An action camera rides on the front of a quadcopter's top deck. This part joins the two. Datum: the deck's face, midway between the front pair of screws, y forward.

- Deck screws: M3 at x = ±15.8, y = 0 and y = -25.1, each with an 8 mm washer under its head.
- The nose cover begins at y = 5.1 and stands up to 3.5 mm above the deck.
- Camera: 0.16 kg, two prongs 3 mm thick and 3 mm apart, rounded to 15 mm across, on an M5 bolt that lies crosswise at y = -5.5. The bolt's nut is 8 mm across flats and must be held from turning.
- Load: 10 N downward at full thrust, with motor vibration and the odd crash.
- 2,000 a year.

Vibration and crashes speak for a soft part, so I mould it in TPU, on its flat underside. Two slides form the bolt hole and the nut's pocket. They also form the prongs' outer sides, and draw straight off them. The gaps are 13.9 mm deep, and between upright faces TPU would drag on the steel in them. So these faces lean 0.5° a side, which opens the gaps from 3.2 mm at the bottom to 3.4 mm at the top. The prongs' ends stand upright for 5.4 mm at most and shrink away from the steel. The pedestal's front foot stands 0.1 mm behind the plate's chamfer; 0.3 mm further forward it would overhang the chamfer by 0.2 mm and catch in the mould.

A 2.5 mm plate takes the four screws and stops 0.4 mm short of the nose cover. A pedestal between the screws carries three prongs, with two gaps for the camera's prongs. At the bottom of the gaps the middle prong is 3 mm thick and the outer ones 4.1 mm; at the top they have thinned to 2.8 mm and 4 mm. The pedestal is 21.6 mm wide at its foot, which leaves the washers 1 mm to spare.

The bolt's axis is 10.3 mm above the deck. Round hollows in the gaps, 15.2 mm across, let the camera's prongs swing and still leave 2.7 mm of material beneath them. The nut sits 2 mm deep in one outer prong, with 2 mm behind it to clamp against. At the bolt's height each outer prong clears the camera's by 0.27 mm, which the soft prong closes as the bolt tightens.

CAD program (FreeCAD, mm):

```python
"""Camera base. Its underside is z = 0; the brief's datum lies at y = 135.5."""

import math
import FreeCAD as App
import Part
from FreeCAD import Vector

FOOT_H = 13
ARM_T = 6
TOP_T = 2.5
DECK_GAP = 30
FLOOR = FOOT_H  # upper face of the bottom plate, underside of the arms
CEILING = FLOOR + DECK_GAP
DECK = CEILING + TOP_T
M3_CLEAR = 3.2
NOSE_POST = (15.8, 135.5)
MOUNT_BOLT = (NOSE_POST[0], 110.4)
MOUNT_T = 2.5
MOUNT_OUTLINE = [(8.5, 138), (11, 140.2), (18, 140.2), (20.4, 137), (22.3, 122), (20.4, 107.5), (18, 105.8), (12.5, 105.8), (9.5, 108.5)]
FORK_AT, FORK_R, FORK_HALF, FORK_MID, FORK_GAP, FORK_BOLT = (130, 55.8), 6.3, 8.8, 3, 3.2, 5.2  # three-prong action camera fork for an M5 bolt
PEDESTAL_H, NUT_POCKET, NUT_POCKET_AF, MOUNT_EDGE = 2.4, 2, 8.2, 0.4
SWING_D, GAP_DRAFT = 15.2, 0.5  # round hollows in the gaps; lean of the gaps' faces, in degrees a side


def both(points):
    """Each place and its mirror image."""
    return [(side * x, y) for x, y in points for side in (-1, 1)]


def whole(half):
    """The closed outline of which half is the right side."""
    return [*half, *[(-x, y) for x, y in reversed(half) if x]]


def turned(point, angle, about=(0, 0)):
    c, s = math.cos(math.radians(angle)), math.sin(math.radians(angle))
    return (about[0] + point[0] * c - point[1] * s, about[1] + point[0] * s + point[1] * c)


def prism(corners, direction):
    return Part.Face(Part.makePolygon([*corners, corners[0]])).extrude(direction)


def up(points, z0, z1):
    """Extrudes a plan (x, y) from z0 to z1."""
    return prism([Vector(x, y, z0) for x, y in points], Vector(0, 0, z1 - z0))


def across(points, x0, x1):
    """Extrudes a side view (y, z) from x0 to x1."""
    return prism([Vector(x0, y, z) for y, z in points], Vector(x1 - x0, 0, 0))


def along(points, y0, y1):
    """Extrudes a front view (x, z) from y0 to y1."""
    return prism([Vector(x, y0, z) for x, z in points], Vector(0, y1 - y0, 0))


def hexagon(across_flats, at, rotation=0):
    return [turned((across_flats / math.sqrt(3), 0), rotation + 60 * k, at) for k in range(6)]


(y, z), top = FORK_AT, MOUNT_T + PEDESTAL_H
z -= DECK

plate = up(whole(MOUNT_OUTLINE), 0, MOUNT_T)
plate = plate.makeFillet(1.5, [e for e in plate.Edges if e.BoundBox.ZLength > MOUNT_T / 2])
plate = plate.makeChamfer(MOUNT_EDGE, [e for e in plate.Edges if e.BoundBox.ZMin > MOUNT_T - 0.1])

pedestal = across([(137.5, MOUNT_T), (137.3, top), (114, top), (109.5, MOUNT_T)], -12, 12)  # its front foot stays behind the plate's chamfer
pedestal = pedestal.common(along(whole([(FORK_HALF + 2, MOUNT_T), (FORK_HALF, top)]), 100, 140))

front, back, foot = y + FORK_R, y - FORK_R, y - FORK_R - 3.5
sides = Part.makePolygon([
    Vector(-FORK_HALF, front, z),
    Vector(-FORK_HALF, front, top - 1),
    Vector(-FORK_HALF, foot, top - 1),
    Vector(-FORK_HALF, foot, top),
])
root = Part.Arc(
    Vector(-FORK_HALF, foot, top),
    Vector(-FORK_HALF, foot + 3.5 * math.sin(math.pi / 4), top + 3.5 - 3.5 * math.cos(math.pi / 4)),
    Vector(-FORK_HALF, back, top + 3.5),
).toShape()
rear = Part.LineSegment(Vector(-FORK_HALF, back, top + 3.5), Vector(-FORK_HALF, back, z)).toShape()
crown = Part.Arc(
    Vector(-FORK_HALF, back, z),
    Vector(-FORK_HALF, y, z + FORK_R),
    Vector(-FORK_HALF, front, z),
).toShape()
fork = Part.Face(Part.Wire([*sides.Edges, root, rear, crown])).extrude(Vector(2 * FORK_HALF, 0, 0))
fork = fork.makeFillet(MOUNT_EDGE, [e for e in fork.Edges if abs(e.CenterOfMass.x) > 1 and e.CenterOfMass.z > top])

base = plate.fuse(pedestal).removeSplitter()
base = base.fuse(fork).removeSplitter()

lean, bed = math.tan(math.radians(GAP_DRAFT)), z - SWING_D / 2
low, high = FORK_GAP / 2 - lean * bed, FORK_GAP / 2 + lean * (30 - bed)  # half a gap's width at z = 0 and z = 30; it is FORK_GAP wide at its bed
for x in (-(FORK_MID + FORK_GAP) / 2, (FORK_MID + FORK_GAP) / 2):
    gap = Part.makeBox(2 * FORK_GAP, 2 * FORK_R + 5, 30 - top, Vector(x - FORK_GAP, y - FORK_R - 4, top))
    swing = Part.makeCylinder(SWING_D / 2, 2 * FORK_GAP, Vector(x - FORK_GAP, y, z), Vector(1, 0, 0))  # room for the camera's own prongs
    gap = gap.fuse(swing).common(along([(x - low, 0), (x + low, 0), (x + high, 30), (x - high, 30)], 100, 140))
    base = base.cut(gap)

base = base.cut(Part.makeCylinder(FORK_BOLT / 2, 24, Vector(-12, y, z), Vector(1, 0, 0)))
base = base.cut(across(hexagon(NUT_POCKET_AF, (y, z), rotation=30), -FORK_HALF - 1, NUT_POCKET - FORK_HALF))  # pocket for an M5 nut
for px, py in both([NOSE_POST, MOUNT_BOLT]):
    base = base.cut(Part.makeCylinder(M3_CLEAR / 2, 4 * ARM_T, Vector(px, py, -2 * ARM_T)))

result = base.removeSplitter()
Part.show(result)
```
